- Job: carry the moving pivot of a cable arm, high above the floor of an instrument's sliding drawer.
- Datum: the pivot's axis, and the top of the drawer's floor.
- The pivot's washer lies on a level face 139.5 mm above the floor. Its shoulder screw has an M3 thread 5 mm long.
- The floor is 1.5 mm sheet with two 4.1 mm holes, both 6 mm behind the axis, 1 mm to the left and 35 mm to the right of it.
- A bundle of nine lines, 10.2 mm across, is anchored 37 mm to the right of the pivot by a push-in tie for a 4.8 mm hole.
- The drawer moves 220 mm; allow 10 N fore and aft at the pivot.
- Room: 80 mm wide and 40 mm deep.
- Leaks may wet the floor. Yearly number: 300.

10 N at almost 140 mm height makes this a stiffness problem. A flat upright of 1.5 mm sheet, 64 mm wide, would bend by 10 × 138³ / (3 × 70 000 × 18) = 7 mm each time the drawer moves.

I fold a 14 mm lip along each side, which makes the upright a channel 70 mm wide. Its second moment rises from 18 to about 1860 mm⁴, and the lipped length bends by less than 0.1 mm. What gives now is mainly the foot and the flat strip just above it, by two or three millimetres at the top, which the links tolerate.

The piece is 5052-H32, laser-cut and bent from one blank. The lips stop short of foot and shelf, so that the bends don't meet at the corners. The foot is 21 mm deep and takes two rivets. The shelf reaches 31 mm forward, with a 4.2 mm hole for a pressed-in M3 nut under the pivot and a 4.8 mm hole for the tie.

CAD program (build123d, mm):

```python
"""Link post. The pivot's axis stands at x = -15, y = 6; the top of the drawer's floor lies at z = 21.5; the front looks to -y."""

import math
from build123d import *

UP = (0, 0, 1)
DOWN = (0, 0, -1)
RIGHT = (1, 0, 0)
BACK = (0, 1, 0)


def sites(way, *points):
    """Places for holes and their screws: on the face, looking out of it."""
    return [Location(Plane(origin=p, z_dir=way)) for p in points]


def deeper(places, depth):
    return [p * Pos(0, 0, -depth) for p in places]


def behind(places, grip):
    """The same holes on the far face of the work."""
    return [p * Pos(0, 0, -grip) * Rot(180, 0, 0) for p in places]


CLINCH = {3: 4.2, 4: 5.4}
RIVET_HOLE = 4.1
TIE_HOLE = 4.8
SHEET = 1.5
BEND = 2 * SHEET
DRAWER_Z = 20
DRAWER_TOP = DRAWER_Z + SHEET
CABLE_ARM_X, WALL_PIVOT_Y, POST_PIVOT_Y, SHELF_Z = -15, 66, 6, 158
LINK_L = 170
LINK_T = 2
LINK_TIES = (50, 100)
END_TIE = 37
PIVOT_WASHER = 1
LINK_RISE, LINK_FOLD = PIVOT_WASHER + LINK_T, math.degrees(math.asin((WALL_PIVOT_Y - POST_PIVOT_Y) / 2 / LINK_L))
WALL_PIVOT, POST_PIVOT = Pos(CABLE_ARM_X, WALL_PIVOT_Y, SHELF_Z), Pos(CABLE_ARM_X, POST_PIVOT_Y, SHELF_Z + LINK_RISE)
REAR_LINK, FRONT_LINK = WALL_PIVOT * Pos(0, 0, PIVOT_WASHER) * Rot(0, 0, 180 + LINK_FOLD), POST_PIVOT * Pos(0, 0, PIVOT_WASHER) * Rot(0, 0, 180 - LINK_FOLD)
ARM_TIES = [WALL_PIVOT * Pos(END_TIE, 0, 0) * Rot(0, 0, 180), *[REAR_LINK * Pos(x, 0, LINK_T) for x in LINK_TIES],
            *[FRONT_LINK * Pos(x, 0, LINK_T) * Rot(0, 0, 180) for x in LINK_TIES[::-1]], POST_PIVOT * Pos(END_TIE, 0, 0)]  # x the way the lines run
SHELF_X = (-30, 34)
POST_Y = 25
POST_LIP = 14
POST_RIVETS = sites(DOWN, *[(x, POST_Y - 13, DRAWER_Z) for x in (-16, 20)])


def outline(*corners):
    """A sketch through corners (u, v) or (u, v, radius)."""
    area = sum(a[0] * b[1] - b[0] * a[1] for a, b in zip(corners, corners[1:] + corners[:1]))
    with BuildSketch() as shape:
        Polygon(*[c[:2] for c in (corners if area > 0 else corners[::-1])], align=None)
        for u, v, radius in (c for c in corners if len(c) == 3):
            fillet(shape.vertices().sort_by_distance((u, v, 0))[0], radius)
    return shape.sketch


def strip(points, t, radius=None):
    """The section of a sheet bent square: one skin runs through the points, and the metal lies on its left."""
    radius, points = radius or t, [Vector(p) for p in points]
    ways = [(b - a).normalized() for a, b in zip(points, points[1:])]
    lefts = [Vector(-w.Y, w.X) * t for w in ways]
    near, far = [tuple(points[0])[:2]], [tuple(points[0] + lefts[0])[:2]]
    for k, p in enumerate(points[1:-1]):
        outside = ways[k].cross(ways[k + 1]).Z > 0
        near.append((p.X, p.Y, radius + t * outside))
        far.append((*tuple(p + lefts[k] + lefts[k + 1])[:2], radius + t * (not outside)))
    return outline(*near, tuple(points[-1])[:2], tuple(points[-1] + lefts[-1])[:2], *far[::-1])


def prism(axis, sketch, start, end, mode=Mode.ADD):
    """Extrudes a sketch drawn in (y, z), (x, z) or (x, y) along the third axis."""
    plane, way = {"x": (Plane.YZ.offset(start), RIGHT), "y": (Plane.XZ.offset(-start), BACK), "z": (Plane.XY.offset(start), UP)}[axis]
    extrude(plane * sketch, amount=end - start, dir=way, mode=mode)


def drill(places, d, depth, point=False):
    with Locations(*places):
        Cylinder(d / 2, depth, align=(Align.CENTER, Align.CENTER, Align.MAX), mode=Mode.SUBTRACT)
    if point:
        with Locations(*behind(places, depth)):
            Cone(d / 2, 0, d / 2 / math.tan(math.radians(70)), align=(Align.CENTER, Align.CENTER, Align.MIN), mode=Mode.SUBTRACT)


(left, right), top = SHELF_X, POST_PIVOT.position.Z
with BuildPart() as post:
    prism("x", strip([(POST_Y - 21, DRAWER_TOP), (POST_Y, DRAWER_TOP), (POST_Y, top), (POST_PIVOT_Y - 12, top)], SHEET), left, right)
    prism("z", strip([(right + BEND, POST_Y - POST_LIP), (right + BEND, POST_Y), (left - BEND, POST_Y), (left - BEND, POST_Y - POST_LIP)], SHEET), DRAWER_TOP + 2 * BEND, top - 2 * BEND)
    drill(deeper(POST_RIVETS, SHEET), RIVET_HOLE, SHEET)
    drill([POST_PIVOT], CLINCH[3], SHEET)
    drill(ARM_TIES[-1:], TIE_HOLE, SHEET)

result = post.part
```
